Terminal bar that joins six solar string leads to one output cable, up to 60 A in all.

Datum: centre of the bar's underside.

- It lies in an insulating housing with room for 8.2 x 74.6 mm and 14.2 mm of height.
- The housing has eight screw openings above, at 8.6 mm pitch about the centre, and wire openings in one long side.
- Screws: M5 x 10, heads 6.5 mm, pressing directly on the wire ends.
- Seven places take 2.5 mm² wires with ferrules, which are 1.3 mm thick when clamped; one is spare.
- The eighth, at one end, takes a 16 mm² cable whose ferrule is 5 mm thick when clamped.
- Every screw must clamp its wire before its head touches the bar.
- Damp warm air. 4,000 a year.

The thin ferrules are the difficulty. With its head down, an M5 x 10 screw ends 4.0 mm above the underside of a 14 mm bar. If the small ways were centred at 5 mm, their floor would lie at 2.25 mm. The gap of 1.75 mm would leave a 1.3 mm ferrule loose. I set them at 6.2 mm, with 5.5 mm holes, so the floor is at 3.45 mm. A chamfered tip then meets the round floor about 1 mm up, and the ferrule is clamped first.

The cable's way is 6.5 mm and stays at 5 mm height, since its ferrule is thick.

The bar is 8 x 74 x 14 mm, sawn from drawn brass, cross-drilled, then drilled and tapped from above. Brass C360 cuts cleanly, and the shape needs no tool of its own. At a small way about 43 mm² remain, so 60 A give 1.4 A/mm². Tin keeps the contacts sound in damp air.

The model, in CadQuery:

```python
"""Negative bar."""

import cadquery as cq

WAYS = 8
WAY_PITCH = 8.6
BAR_SCREW = 5
BAR = (8, 74, 14)
MAIN_HOLE = 6.5
MAIN_HOLE_UP = 5
WIRE_HOLE, WIRE_HOLE_UP = 5.5, 6.2  # the string ways lie high, so that a screw flattens its ferrule before the head seats
WAY_Y = [(n - (WAYS - 1) / 2) * WAY_PITCH for n in range(WAYS)]

bar = (
    cq.Workplane("XY")
    .box(*BAR, centered=(True, True, False))
    .faces(">X")
    .workplane(origin=(0, 0, 0))
    .pushPoints([(y, WIRE_HOLE_UP) for y in WAY_Y[:-1]])
    .hole(WIRE_HOLE)
    .faces(">X")
    .workplane(origin=(0, 0, 0))
    .pushPoints([(WAY_Y[-1], MAIN_HOLE_UP)])
    .hole(MAIN_HOLE)
    .faces(">Z")
    .workplane(origin=(0, 0, 0))
    .rarray(1, WAY_PITCH, 1, WAYS)
    .hole(BAR_SCREW, BAR[2] - WIRE_HOLE_UP)
)

result = bar
```
